A linear actuator tilts a water monitor by a lever. Two of these parts, one on each side of the lever, form the fork for the actuator's eye. Positions are from the tilt axis: along the lever, then toward the actuator, in mm.

- The lever is a flat bar 15 thick and 27 wide, ending at 326. Two M8 bolts cross it at 250 and 285.
- The actuator's eye is 14 wide and turns on a 10 mm pin at (301, 75). The rod behind it is 24 thick and starts 16 from the pin's centre.
- The actuator pushes and pulls with 1,500 N, half on each part. Its line lies 17 to 56 degrees off the lever's length as the monitor tilts.
- Constant spray, outdoors.
- 100 a year.

Each plate takes 750 N at a pin 75 mm off the bolt line. The most stressed section is where the 28 mm wide arm leaves the foot, 52 mm from the pin. With the force 17 degrees off the lever, bending is 750 × cos 17° × 52 = 37 Nm. In 4 mm plate that gives 71 MPa, about a third of the yield of 304.

The foot is 100 x 46 mm, wider than the lever, and has two 9 mm bolt holes. The bolts are only 35 mm apart, so they carry about 2 kN each per plate, mostly from the offset. That presses the hole edges with some 60 MPa.

The pin hole is 10.3 mm, with a 14 mm radius of steel round it. That ends 2 mm short of the actuator's rod, which is too thick to enter the fork. The 15 mm lever sets the fork's gap, so the 14 mm eye has 1 mm of play.

Both sides use the same flat laser-cut piece, tumbled and painted. Stainless keeps the pin hole from rusting where paint wears off.

The model, in FreeCAD:

```python
"""Lever cheek."""

import FreeCAD as App
import Part
from FreeCAD import Vector

SHEET = 4
CLEAR = {3: 3.4, 4: 4.5, 5: 5.5, 6: 6.6, 8: 9, 10: 11, 12: 13.5, 16: 17.5}
PIN_BOSS = 14
PIN_HOLE = 10.3
LEVER_BOLTS = (250, 285)
CHEEK, FRONT_PIN = (232, 332, 23), (301, 75)

low, high, half = CHEEK
plate = Part.makeBox(high - low, 2 * half, SHEET, Vector(low, -half, 0))
corners = [e for e in plate.Edges if e.BoundBox.ZLength > SHEET / 2]
plate = plate.makeFillet(3, corners)

# Arm up to the front pin, with a round end
pin_x, pin_y = FRONT_PIN
left, right = pin_x - PIN_BOSS, pin_x + PIN_BOSS
sides = Part.makePolygon([
    Vector(left, pin_y, 0),
    Vector(left, 0, 0),
    Vector(right, 0, 0),
    Vector(right, pin_y, 0),
])
end = Part.Arc(
    Vector(right, pin_y, 0),
    Vector(pin_x, pin_y + PIN_BOSS, 0),
    Vector(left, pin_y, 0),
).toShape()
arm = Part.Face(Part.Wire(sides.Edges + [end])).extrude(Vector(0, 0, SHEET))

cheek = plate.fuse(arm).removeSplitter()

for x in LEVER_BOLTS:
    cheek = cheek.cut(Part.makeCylinder(CLEAR[8] / 2, SHEET + 2, Vector(x, 0, -1)))
cheek = cheek.cut(Part.makeCylinder(PIN_HOLE / 2, SHEET + 2, Vector(pin_x, pin_y, -1)))

result = cheek
Part.show(result)
```
